At the top of a quadcopter's mast we need a platform for the satellite receiver. Let z = 0 be your part's lower end, where a 4 mm rod enters; the rod is glued and goes in 9 mm.

The receiver is a flat plastic puck with a 44 mm underside. It is held by a round adhesive foam pad, 20 mm in diameter and 1 mm thick, and the pad's lower face is at z = 11. Three screws open the puck from below. They sit 18 mm from the axis in recesses about 5 mm wide, and a screwdriver has to reach them with the puck in place. Someone may push the puck sideways with 10 N at z = 17.5. Light and dry; 500 a year.

The pad sets the top: a disc 22 mm in diameter and 2 mm thick, which gives the 20 mm pad a 1 mm margin all round. Its edge at 11 mm radius also stays inside the screw recesses, which start at about 15.5 mm, so a screwdriver passes.

Below it an 8 mm boss takes the rod in a 4.1 mm hole, 9 mm deep, with the gap left for glue. That leaves a 2 mm floor under the pad and nearly 2 mm of wall. A cone, 2 mm high, joins boss and disc where the disc bends most, and a 1 mm chamfer finishes the lower end.

The push puts 10 x 6.5 = 65 N mm on the pad, a peak of about 0.08 MPa on its adhesive. The metal is barely loaded. One turned piece in 6061-T6 does it.

The model, in build123d:

```python
"""Mast seat."""

from build123d import *

ROD_IN = 9
ROD_HOLE = 4.1
SEAT_D, SEAT_T, SEAT_BOSS_D, SEAT_H = 22, 2, 8, 11


def section(points):
    """A half section (radius, height) to revolve about z."""
    with BuildSketch(Plane.XZ) as sketch:
        with BuildLine():
            Polyline(*points, close=True)
        make_face()
    return sketch.sketch


r, boss, under = SEAT_D / 2, SEAT_BOSS_D / 2, SEAT_H - SEAT_T
with BuildPart() as seat:
    revolve(section([(ROD_HOLE / 2, 0), (boss - 1, 0), (boss, 1), (boss, under - 2), (boss + 2, under), (r, under), (r, SEAT_H), (0, SEAT_H), (0, ROD_IN), (ROD_HOLE / 2, ROD_IN)]), Axis.Z)

result = seat.part
```
